At the foot of a prosthetic knee, a receiver bored 32 mm across and 23 mm deep, with a slit down its rear and one M6 clamp screw, has to hold a shin tube of 30 mm. The part wanted here fills the space between them and passes the clamp's grip on to the tube, while the leg loads the joint with 2263 N at 80 mm from the tube's axis, outdoors and in the wet. The yearly need is 1,500.

The part is a sleeve about 1 mm thick, so it works in compression between two round faces. The bending moment is 2263 N × 80 mm = 181 N m. Spread over 23 mm of depth, it presses the ends with at most 6 × 181,000 / (30 × 23²) = 68 MPa. Aluminium 6061-T6 yields near 275 MPa and is sold as tube, from which the sleeve is turned and bored.

It is 31.96 mm outside, to slip into the receiver, 30 mm inside, and as long as the receiver is deep. A closed ring would hold the clamp's force itself, so a 2.5 mm slit runs its full length. The slit lets the diameter shrink by up to 2.5 / π = 0.8 mm, far more than the play to be taken up. Small chamfers lead the tube into the sleeve and the sleeve into the receiver.

CAD program (build123d, mm):

```python
"""Tube insert. Brings the receiver down to a 30 mm shin tube"""

from build123d import *

TUBE_D, RECEIVER_D, RECEIVER_DEPTH = 30, 32, 23  # a 30 mm shin tube, in a split insert
INSERT_PLAY, INSERT_SLIT = 0.04, 2.5


def turned(points):
    """A solid of revolution about z, from (diameter, z) points."""
    with BuildPart() as solid:
        with BuildSketch(Plane.XZ):
            Polygon(*[(d / 2, z) for d, z in points], align=None)
        revolve(axis=Axis.Z)
    return solid.part


def insert_profile():
    d, length = RECEIVER_D - INSERT_PLAY, RECEIVER_DEPTH
    return [(TUBE_D + 0.6, 0), (d - 0.6, 0), (d, 0.3), (d, length - 0.6), (d - 1.2, length), (TUBE_D, length), (TUBE_D, 0.3)]


with BuildPart() as insert:
    add(turned(insert_profile()))
    Box(RECEIVER_D, INSERT_SLIT, 3 * RECEIVER_DEPTH, align=(Align.MIN, Align.CENTER, Align.CENTER), mode=Mode.SUBTRACT)

result = insert.part
```
